Four equal rails tie the front ring of a wafer rotor to its back plate, and carry the plastic cassette that is slid in over them by hand. Measured rearward from the ring's front face, the ring is 6.35 mm thick and holds each rail in a half-round notch of 6.35 mm, the back plate has 6.4 mm holes and reaches from 148 to 157.5 mm, and a window stands 6.5 mm ahead of the ring. At 2,400 rpm the cassette presses with 32 N on the two lower rails, which lie 46.5 mm from the spin axis; deionized water and nitrogen at up to 100 °C wash over them, nothing may rust or catch the cassette, and 1,200 are needed a year.

Bright 316L rod of 6.35 mm fits notch and hole as it comes, and doesn't rust in the rinse. It is sawn to 157.5 mm, and only its nose needs a lathe.

The nose stands 1 mm ahead of the ring and is rounded to 2 mm, so the cassette meets a smooth end before it reaches the ring's edge. That leaves 5.5 mm to the window. The rear end stops 1 mm inside the back plate, where the weld fills the hole.

Most of the load is the rod's own weight in rotation: 0.253 g/mm x 46.5 mm x (251/s)² = 0.74 N/mm. Half of the cassette's 32 N adds 0.11 N/mm. Over the 142 mm between ring and plate, with both ends welded, this bends the rod with 1.43 N m, or 57 MPa. Annealed 316L yields at about 170 MPa. The rods are electropolished with the welded rotor.

CAD program (CadQuery, mm):

```python
"""Guide rod."""

import cadquery as cq

ROTOR_FRONT = 25  # this and ROTOR_BACK are measured rearward from the face of the machine's front panel
ROTOR_BACK, ROTOR_BACK_T = 173, 9.53  # takes a 25-slot cassette 143 long
GUIDE_D = 6.35
GUIDE_PROUD, GUIDE_NOSE_R, WELD_SUNK = 1, 2, 1

result = (
    cq.Workplane("XY", origin=(0, 0, -GUIDE_PROUD))
    .circle(GUIDE_D / 2)
    .extrude(ROTOR_BACK + ROTOR_BACK_T - ROTOR_FRONT - WELD_SUNK + GUIDE_PROUD)
    .faces("<Z")
    .edges()
    .fillet(GUIDE_NOSE_R)
)
```
